One of a foam gun's two chemicals enters through this block, is filtered and passes a check ball to the mix chamber. Pressure is 100 bar in work and 245 bar at most. Measured from the side seal's axis on the gun body's flat face: the seal, 4 mm thick, stands 4.5 mm into the block with a spring and a 3.5 mm ball behind it, the ball's seat lying 12 mm in; a 4 × 1.5 O-ring runs round the seal. Two M4 threads in the body lie 11 mm up, 1 mm ahead and 15 mm behind. The flat face ends 18 mm up, 0.3 mm under the gun's carrier, and 21 mm behind, at a flange. The hose elbow, M8 × 1 with a 14 mm seal, enters from the outer side, 13 mm behind and 8 mm down. The filter plug, M12 × 1 and 16 mm long, is changed from below. The block tilts and sweeps with the gun, so mass counts. Forty a year.

Passages have to meet inside a solid that holds 245 bar yet stays light, so the block is milled from 7075-T6, ported from four sides and hard anodised.

The hose port opens into a 3.3 mm gallery drilled from the front and plugged there on a seal. The gallery cuts the filter pocket, and a 2 mm bore leads up to the ball. The most stressed wall, 4 mm beside the filter's thread, is thick for its bore and sees about 24.5 × (10² + 6²) / (10² − 6²) = 52 MPa at the thread; 7075-T6 yields near 500 MPa.

The O-ring's groove is 6.3 mm across, which squeezes the ring by 22 %. Pressure on that circle pushes the block off with 760 N. The screws sit 11 mm higher, so the block pries about its top edge, 7 mm above them, and they take 760 × 18 / 7 = 1,950 N, most of it the front one. A stainless M4 bears about 3,900 N. The screws' heads are sunk 8.5 mm. The front also has a step, a blind M3 hole and three shallow grooves.

The part in FreeCAD (millimetres):

```python
"""Left block. x points outward from the gun body, y back, z up.

The origin lies on the head's tilt axis; the brief's datum is at x 10.5, y -35, z -52.
"""

import math
import FreeCAD as App
import Part
from FreeCAD import Vector

GUN_Z = -52
PITCH = {3: 0.5, 4: 0.7, 5: 0.8, 6: 1, 8: 1.25}
CLEAR = {3: 3.4, 4: 4.5, 5: 5.5}
COUNTERBORE = {3: 6.5, 4: 8, 5: 10}
PLUG_SEAL = (4.1, 7.2, 1)
GUN_X = 10.5
GUN_TOP = -34
BLOCK_X, BLOCK_Y, BLOCK_LOW, BLOCK_STEP, BLOCK_NOSE = 36, (-52, -14.5), -74, (-46, -54), (-45, -65)
GROOVE_X, GROOVE_W, GROOVE_L, GROOVE_DEPTH = (25.5, 29, 32.5), 2, 13, 0.8  # in the left block's front
PLUG_X = 26
SEAL_Y = -35
GALLERY_AT = (30, -60)
INLET_Y = -22
LUBE_AT = (20, -43)
BLOCK_SCREW_Y = (-36, -20)
BLOCK_SCREW_Z = -41
FILTER_THREAD, FILTER_DEPTH, INLET_THREAD = 12, 16, 8
SEAT_X = 22.5
SEAT_D = 2.5
SEAL_GLAND = (6.3, 2.1)
SEAL_ROOM = 4.2

OUT, IN = Vector(1, 0, 0), Vector(-1, 0, 0)
FRONT, DOWN = Vector(0, -1, 0), Vector(0, 0, -1)

# Each place is a point on a face and the direction out of that face.
BLOCK_HOLES = [(Vector(BLOCK_X, y, BLOCK_SCREW_Z), OUT) for y in BLOCK_SCREW_Y]
FILTER = [(Vector(PLUG_X, SEAL_Y, BLOCK_LOW), DOWN)]
GALLERY = [(Vector(GALLERY_AT[0], BLOCK_Y[0], GALLERY_AT[1]), FRONT)]
LUBE_PORT = [(Vector(LUBE_AT[0], BLOCK_STEP[0], LUBE_AT[1]), FRONT)]
INLET = [(Vector(BLOCK_X, INLET_Y, GALLERY_AT[1]), OUT)]
GALLERY_FLOOR = [(at - normal * (PLUG_SEAL[2] + 2.2), normal) for at, normal in GALLERY]


def drill(shape, places, d, depth):
    for at, normal in places:
        shape = shape.cut(Part.makeCylinder(d / 2, depth, at, normal * -1))
    return shape


def tap(shape, places, d, depth, pitch=None):
    """A blind thread, drilled three pitches deeper."""
    pitch = pitch or PITCH[d]
    shape = drill(shape, places, round(d - pitch, 1), depth + 3 * pitch)
    return drill(shape, places, d, depth)


def counterbore(shape, places, d, depth, head):
    shape = drill(shape, places, CLEAR[d], depth)
    return drill(shape, places, COUNTERBORE[d], head)


front, back = BLOCK_Y
inner = [(Vector(GUN_X, SEAL_Y, GUN_Z), IN)]

step_y, step_z = BLOCK_STEP
r = 3.5  # round for the cutter
bend = r * (1 - math.sqrt(0.5))
arc_start = Vector(GUN_X, step_y, step_z + r)
arc_end = Vector(GUN_X, step_y - r, step_z)
outline = Part.Wire([
    *Part.makePolygon([
        arc_end,
        Vector(GUN_X, front, step_z),
        Vector(GUN_X, front, BLOCK_NOSE[1]),
        Vector(GUN_X, BLOCK_NOSE[0], BLOCK_LOW),
        Vector(GUN_X, back, BLOCK_LOW),
        Vector(GUN_X, back, GUN_TOP),
        Vector(GUN_X, step_y, GUN_TOP),
        arc_start,
    ]).Edges,
    Part.Arc(arc_start, Vector(GUN_X, step_y - bend, step_z + bend), arc_end).toShape(),
])
part = Part.Face(outline).extrude(Vector(BLOCK_X - GUN_X, 0, 0))

part = counterbore(part, BLOCK_HOLES, 4, BLOCK_X - GUN_X, 8.5)
part = drill(part, inner, SEAL_ROOM, SEAT_X - GUN_X)
part = drill(part, inner, *SEAL_GLAND)
part = drill(part, inner, SEAT_D, PLUG_X - GUN_X + 1.5)  # the check ball's seat
part = drill(part, FILTER, FILTER_THREAD, 8.5)  # M12 x 1
part = drill(part, FILTER, FILTER_THREAD - 1, FILTER_DEPTH)
part = drill(part, FILTER, SEAT_D - 0.5, GUN_Z - BLOCK_LOW)
part = tap(part, INLET, INLET_THREAD, 6.5, 1)
part = drill(part, GALLERY, 3.3, INLET_Y - front)
part = drill(part, GALLERY_FLOOR, 4, 6)
part = drill(part, GALLERY, COUNTERBORE[4], PLUG_SEAL[2] + 2.2)  # its plug seats on a bonded seal
part = tap(part, LUBE_PORT, 3, 5)  # blind

for x in GROOVE_X:
    low, high = GUN_TOP - GROOVE_L, GUN_TOP + 1
    a = Vector(x - GROOVE_W / 2, step_y, low)
    b = Vector(x + GROOVE_W / 2, step_y, low)
    groove = Part.Wire([
        Part.Arc(a, Vector(x, step_y, low - GROOVE_W / 2), b).toShape(),
        *Part.makePolygon([b, Vector(b.x, step_y, high), Vector(a.x, step_y, high), a]).Edges,
    ])
    part = part.cut(Part.Face(groove).extrude(Vector(0, GROOVE_DEPTH, 0)))

result = part.removeSplitter()
Part.show(result)
```
